The fine mesh of a coffee press is carried from below by this piece. Take the mesh's underside as height 0.

- The mesh has open cloth to 38 mm radius, then a bound edge to 43 mm. A seal presses on that edge from above at 41 mm, so it needs flat support there.
- Leave at least 40 % of the pot's 95 mm bore open to the flow.
- A threaded hub sits at the centre: a 6.5 mm neck, knurled to bite into this piece, passes through, with a head 8 mm across and 0.8 mm high flared over on top and a 9.5 mm body below, 5 mm high and knurled for the fingers. The head's top must end at height 0, under the mesh's eyelet.
- Wet fingers turn this piece to unscrew the hub.
- A soft seal hangs round it, with an inside radius of 45.6 mm, down to 3.4 mm below height 0.
- Hot coffee and grounds, food contact.
- Yearly number: 50,000.

Four windows between 11 and 38 mm radius leave the cloth open. They total about 3,480 mm², 49 % of the bore. Four spokes 6 mm wide join the middle to the outer ring.

The outer ring is flat to 41.7 mm radius, so the seal's line at 41 mm has firm support. Beyond it, the edge turns down to a rim 3 mm deep at 44 mm radius. The rim stiffens thin sheet and leaves 1.6 mm to the soft seal. Fingers can't grip the rim from outside, as the seal hangs 0.4 mm lower; they turn the plate by the hub's knurled body and by the spokes, through the windows.

The middle is sunk 0.8 mm, the height of the hub's head, which then ends level with the flat. The 6.5 mm hole fits the neck, whose knurl bites into it, so that plate and hub turn as one.

I use 304 stainless, 0.61 mm thick. Seat and rim are pressed first, and the windows punched last so they keep their shape. Their corners have 3 mm radii, which spare the punch and are easy to wash.

Punching and trimming leave sharp edges on rim and windows, which could cut wet fingers. So I have the plate tumbled after the last punching, before the hub goes in, until all cut edges are rounded by about 0.1 mm. The hole's two edges are rounded as well, which leaves the knurl about 0.4 mm of straight wall to bite into. The program draws the edges square.

CAD program (CadQuery, mm):

```python
"""Cross plate."""

import math

import cadquery as cq

SHEET = 0.61
FORM_R = 2.3
CROSS_R, CROSS_RIM_H, CROSS_SEAT_R = 44, 3, (6, 9)
WINDOW_R, SPOKES, SPOKE_W, WINDOW_CORNER_R = (11, 38), 4, 6, 3  # half the bore is free mesh
HUB_NECK_D = 6.5
HUB_FLARE_H = 0.8


def cross_form(inset):
    """All that lies below the cross plate, inset from its top face; the middle is sunk for the hub's flare."""
    slope = math.atan2(HUB_FLARE_H, CROSS_SEAT_R[1] - CROSS_SEAT_R[0])
    shift = inset * math.tan(slope / 2)
    return (
        cq.Workplane("XZ")
        .polyline([
            (0, -HUB_FLARE_H - inset),
            (CROSS_SEAT_R[0] + shift, -HUB_FLARE_H - inset),
            (CROSS_SEAT_R[1] + shift, -inset),
            (CROSS_R - inset, -inset),
            (CROSS_R - inset, -CROSS_RIM_H),
            (0, -CROSS_RIM_H),
        ])
        .close()
        .revolve(360, (0, 0, 0), (0, 1, 0))
        .edges("%CIRCLE").edges(cq.selectors.RadiusNthSelector(0)).fillet(FORM_R + inset)
        .edges("%CIRCLE and >Z").fillet(FORM_R - inset)
    )


def cross_windows():
    return (
        cq.Sketch()
        .circle(WINDOW_R[1])
        .circle(WINDOW_R[0], mode="s")
        .parray(CROSS_R / 2, 0, 360, SPOKES)
        .rect(CROSS_R, SPOKE_W, mode="s")
        .reset()
        .vertices()
        .fillet(WINDOW_CORNER_R)
        .reset()
    )


# Tumbled after punching, before the hub goes in: all cut edges rounded by about 0.1, drawn square here
plate = (
    cross_form(0)
    .cut(cross_form(SHEET))
    .cut(cq.Workplane("XY").circle(HUB_NECK_D / 2).extrude(-CROSS_RIM_H))
    .cut(cq.Workplane("XY").placeSketch(cross_windows()).extrude(-CROSS_RIM_H))
)

result = plate
```
